One finger must switch both poles of a circuit breaker, whose two handles stand side by side on one axle line. This part joins their grips. Distances "out" are measured from that axle.

- Grips: 13.5 mm long, centres 17.5 mm apart, 4.4 mm thick; the top is a half round centred 10.2 mm out, and the foot is 7.8 mm out
- Barbs: one in the middle of each flank, 3.4 mm long and 0.4 mm proud, with a flat underside 8.8 mm out, sloping away before 10 mm
- Housing: reaches 7.3 mm out, and the handles swing over it
- Neighbouring devices: 17.5 mm either side of the middle
- Needs 1,000,000 a year, pushed on by hand after the breaker is tested and never taken off
- Finger: 10 N in use, up to 30 N against the end stop

The grips already carry barbs, so the tie can be a plain channel that snaps over them. It is 31 mm long, from the outer end of one grip to that of the other, and gives the finger one unbroken surface.

Its walls are 0.8 mm. Each flank springs out 0.4 mm over the barbs, which then sit in four windows 3.6 mm long. The lower edge of each window lies 8.75 mm out, 0.05 mm under the barb. Unfilled PA6 bends that far more readily than a glass-filled grade.

Strength matters most across the 4 mm gap between the grips. There 30 N bends the channel by 30 × 4 / 4 = 30 N mm. The flanks alone offer about 8 mm³, so the stress is under 4 MPa.

The foot ends 7.9 mm out, clear of the housing. In the injection mould a core forms the channel, and two slides form the flanks and windows.

The part in OpenSCAD (millimetres):

```openscad
// Handle tie.

$fn = 96;

MODULE = 17.5;
SIDE = MODULE / 2;
POLES = [-SIDE, SIDE];
GRIP_AT = 10.2;
GRIP_D = 4.4;
GRIP_FOOT = 7.8;
GRIP_W = 6.75;
BARB_W = [-1.7, 1.7];
BARB_V = [8.8, 10];
TIE_T = 0.8;

half = SIDE + GRIP_W;
eps = 0.01;

// The grip's section: round on top, straight below.
module arch(width, foot) {
    polygon(concat(
        [[-width / 2, foot], [width / 2, foot]],
        [for (a = [0 : 360 / $fn : 180])
            [width / 2 * cos(a), GRIP_AT + width / 2 * sin(a)]]
    ));
}

difference() {
    linear_extrude(height = 2 * half, center = true)
        arch(GRIP_D + 2 * TIE_T, GRIP_FOOT + 0.1);

    linear_extrude(height = 2 * (half + eps), center = true)
        arch(GRIP_D, 0);

    for (pole = POLES)
        translate([-GRIP_D, BARB_V[0] - 0.05, pole + BARB_W[0] - 0.1])
            cube([2 * GRIP_D, BARB_V[1] - BARB_V[0] + 0.05, BARB_W[1] - BARB_W[0] + 0.2]);
}
```
